- A leg of a wearable seat pivots on a ball behind its seat pad. This part keeps the ball in the pad and hangs the leg from the wearer's belt.
- Datum: midway between the pad's two half-seats, on the plane through the ball's centre; y up along the pad, z toward the sitter.
- Ball: 15 mm, at x = +24.5 or −24.5 depending on the leg. The same part must suit both. The ball sits on the end of the cross link between the legs; its neck, 7 mm thick, leaves the seat along x, away from the pad's middle, and swings up to 30° from there.
- Pad: two bosses of 7.4 mm at x = ±23, y = −13.4, standing 1.5 mm past the plane and piloted for 3.5 × 13 mm screws.
- Hanger: 30 mm webbing with a sewn eye about 7 mm across, at the middle. The eye is sewn up round this part, before the buyer gets it.
- Load: the leg's weight, about 8 N, with jolts in walking. The sitter's weight doesn't pass here.
- The buyer fits it with a screwdriver.
- Rain, mud. 40,000 a year.

The leg's weight should go into the webbing and not through the ball, or the joint would rub at every step. So the yoke has its own bar for the hanger, 6 mm thick, between the two ball seats. The gap there is 31.4 mm, enough for 30 mm webbing.

There is a seat of 15.2 mm on each side. Only one is in use on a given leg, but the symmetry saves a second mould. A dome with a wall of about 2 mm closes each seat from behind.

Two flat ears, 5.5 mm thick, take the screws. Recesses of 7.7 mm drop over the pad's bosses, so the yoke finds its place before the buyer turns a screw.

It is moulded in PA6-GF30 in a plain two-plate mould. The parting runs through the bar's axis, so the bar needs no slide.

The part in FreeCAD (millimetres):

```python
"""Hip yoke. It closes the seats over the cross link's ball, and its bar carries the hanger, so that the leg doesn't hang on the ball.

It is drawn on the pad's axes, which run the same way as the brief's; the brief's datum lies at (0, 43.9, -26.0) on them.
Only HIP, PAD_AT and HANGER_BAR are measured from the leg's knee axis, with y rearward and z up.
"""

import FreeCAD as App
import Part
from FreeCAD import Vector
from math import cos, radians, sin, sqrt, tan

HIP = (67, 255)  # y, z of the cross link's axis
DRAFT = 0.5
RIB_DRAFT = 1
PLAY = 0.3  # on the diameter of running fits
PAD_AT, PAD_LEAN = (20.5, 234), 35
PAD_W = 126
RIM_WALL = 2.3
HIP_X, HIP_BALL, HIP_PLAY = 24.5, 15, 0.2  # from the pad's middle; there is a seat on either side, so that one pad and yoke serve both legs
SOCKET_WALL, SOCKET_MOUTH, SOCKET_ROUND = 2.4, 4, 2  # the mouth lies so far past the ball's centre
YOKE_T, YOKE_EAR, YOKE_PILOT = 5.5, 11, (7.4, 1.5)
YOKE_SCREW, YOKE_SCREW_AT = (3.5, 13), (23, 30.5)
HANGER_BAR, HANGER_BAR_D, HANGER_PLAY = (67, 249), 6, 1.4  # y, z of the yoke's bar
HANGER_W = 30


def slope(angle):
    return tan(radians(angle))


def on_pad(y, z):
    """A point of the leg's middle plane, on the pad's axes."""
    y, z = y - PAD_AT[0], z - PAD_AT[1]
    lean = radians(PAD_LEAN)
    return Vector(0, y * sin(lean) + z * cos(lean), z * sin(lean) - y * cos(lean))


SIDES = (-1, 1)
PAD_HIP, PAD_BAR = (on_pad(*place) for place in (HIP, HANGER_BAR))
SOCKET_R, SOCKET_BACK = (HIP_BALL + HIP_PLAY) / 2, (HANGER_W + HANGER_PLAY) / 2


def taper_pin(d, length, at, draft=DRAFT):
    """A boss or cored hole along z, d across at its base, that narrows by its draft."""
    return Part.makeCone(d / 2, d / 2 - length * slope(draft), length, at)


def arc(start, end, centre):
    """The shorter arc from start to end."""
    middle = start + end - centre * 2
    middle.normalize()
    return Part.Arc(start, centre + middle * (start - centre).Length, end)


def yoke_outline(z, inset):
    """Round the seat and ear on the +x side, seen along the pad's z; they keep clear of the pad's rim."""
    x, y = YOKE_SCREW_AT
    ear = (YOKE_EAR - PLAY) / 2 - inset
    corner = SOCKET_ROUND - inset
    rim = PAD_W / 2 - RIM_WALL - SOCKET_ROUND - inset
    back, mouth = SOCKET_BACK + inset, HIP_X + SOCKET_MOUTH - inset
    half = SOCKET_R + SOCKET_WALL - inset
    low, high = PAD_HIP.y - half + corner, PAD_HIP.y + half

    back_low = Vector(back + corner, low, z)
    back_high = Vector(back + corner, high - corner, z)
    mouth_low = Vector(mouth - corner, low, z)

    # where the ear's sides run into the seat's rounded corners
    ear_back = Vector(x - ear, low - sqrt(corner**2 - (x - ear - back_low.x)**2), z)
    ear_mouth = Vector(x + ear, low - sqrt(corner**2 - (x + ear - mouth_low.x)**2), z)

    p1 = Vector(x - ear, y, z)
    p2 = Vector(x + ear, y, z)
    p3 = Vector(mouth, low, z)
    p4 = Vector(mouth, sqrt(rim**2 - mouth**2), z)
    p5 = Vector(sqrt(rim**2 - high**2), high, z)
    p6 = Vector(back + corner, high, z)
    p7 = Vector(back, high - corner, z)
    p8 = Vector(back, low, z)
    curves = [
        Part.Arc(p1, Vector(x, y - ear, z), p2),
        Part.LineSegment(p2, ear_mouth),
        arc(ear_mouth, p3, mouth_low),
        Part.LineSegment(p3, p4),
        arc(p4, p5, Vector(0, 0, z)),
        Part.LineSegment(p5, p6),
        arc(p6, p7, back_high),
        Part.LineSegment(p7, p8),
        arc(p8, ear_back, back_low),
        Part.LineSegment(ear_back, p1),
    ]
    return Part.Wire([curve.toShape() for curve in curves])


def hip_balls(radius):
    turn = App.Rotation(Vector(1, 0, 0), 90) * App.Rotation(Vector(0, 0, 1), 90)  # the seam points up, clear of the yoke
    balls = []
    for side in SIDES:
        ball = Part.makeSphere(radius)
        ball.Placement = App.Placement(Vector(side * HIP_X, PAD_HIP.y, PAD_HIP.z), turn)
        balls.append(ball)
    return balls


def yoke_screws(z):
    return [Vector(side * YOKE_SCREW_AT[0], YOKE_SCREW_AT[1], z) for side in SIDES]


inset = SOCKET_R * slope(RIB_DRAFT)
seat = Part.makeLoft([
    yoke_outline(PAD_BAR.z - SOCKET_R, inset),
    yoke_outline(PAD_BAR.z, 0),
    yoke_outline(PAD_BAR.z + SOCKET_R, inset),
], True, True)
yoke = seat.fuse(seat.mirror(Vector(0, 0, 0), Vector(1, 0, 0)))

# flat ears, and a dome under each seat
flat = Part.makeBox(PAD_W, PAD_W, YOKE_T, Vector(-PAD_W / 2, -PAD_W / 2, PAD_HIP.z - YOKE_T))
above = Part.makeBox(PAD_W, PAD_W, HIP_BALL, Vector(-PAD_W / 2, -PAD_W / 2, PAD_HIP.z))
domed = flat.multiFuse(hip_balls(SOCKET_R + SOCKET_WALL - PLAY)).cut(above)
yoke = yoke.common(domed)

bar_length = 2 * SOCKET_BACK + SOCKET_WALL
bar = Part.makeCylinder(HANGER_BAR_D / 2, bar_length, Vector(-bar_length / 2, PAD_BAR.y, PAD_BAR.z), Vector(1, 0, 0))
yoke = yoke.fuse(bar).removeSplitter()

for ball in hip_balls(SOCKET_R):
    yoke = yoke.cut(ball)
for at in yoke_screws(PAD_HIP.z - YOKE_PILOT[1]):  # the pad's bosses locate it
    yoke = yoke.cut(taper_pin(YOKE_PILOT[0] + PLAY, YOKE_T, at, -RIB_DRAFT))
for at in yoke_screws(PAD_HIP.z - YOKE_T):
    yoke = yoke.cut(taper_pin(YOKE_SCREW[0] + PLAY, YOKE_T, at, -DRAFT))

result = yoke.removeSplitter()
Part.show(result)
```
